A robot cleaner's brush frame swings on two hinge arms, and at each arm this part keeps the hinge pin from lifting out of its open slots. The pin is 3 mm thick and 16 mm long and lies across, flush with the flat tops of two supports that extend from 2 to 9.5 mm each side of the arm's middle; the arm is 3.6 mm wide, reaches 4 mm forward of the pin and 4 mm above its axis, and leaves toward the rear. A screw boss of the same height, for a 2.9 mm screw, stands 8.5 mm forward of the pin. If the brush rams a door strip, up to 15.5 N may lift each pin, and the robots use 100,000 of these parts a year.

Pin, supports and boss share one level, so a flat plate is enough. I make it of ABS, 2 mm thick.

It is a fork. Two legs, 7.3 mm wide each, lie over the pin's ends on the supports. The slot between them is 4.4 mm wide and ends 4.8 mm forward of the pin. That leaves the arm 0.4 mm on each side and 0.8 mm at its nose, so it swings without rubbing.

The legs join at a tongue with one 3.2 mm screw hole. One screw is enough, because the arm in the slot leaves the clip little room to turn.

The weakest section runs through the hole, where 9.6 mm of width is left. There 15.5 N × 8.5 mm = 132 N mm gives 132 / 6.4 mm³ = 21 MPa, about half of what ABS bears.

Corners are rounded to 0.8 mm, and the plate works either way up.

The model, in FreeCAD:

```python
"""Pivot clip."""

import FreeCAD as App
import Part
from FreeCAD import Vector

WALL = 2
CLEAR = 3.2


def polygon(*points):
    corners = [Vector(x, y, 0) for x, y in points]
    return Part.Face(Part.makePolygon(corners + corners[:1]))


clip = polygon((-9.5, 3.2), (-9.5, -4), (-4, -12), (4, -12), (9.5, -4), (9.5, 3.2), (2.2, 3.2), (2.2, -4.8), (-2.2, -4.8), (-2.2, 3.2)).extrude(Vector(0, 0, WALL))
clip = clip.makeFillet(0.8, [e for e in clip.Edges if e.BoundBox.ZLength > WALL / 2])
clip = clip.cut(Part.makeCylinder(CLEAR / 2, WALL + 2, Vector(0, -8.5, -1)))

result = clip
Part.show(result)
```
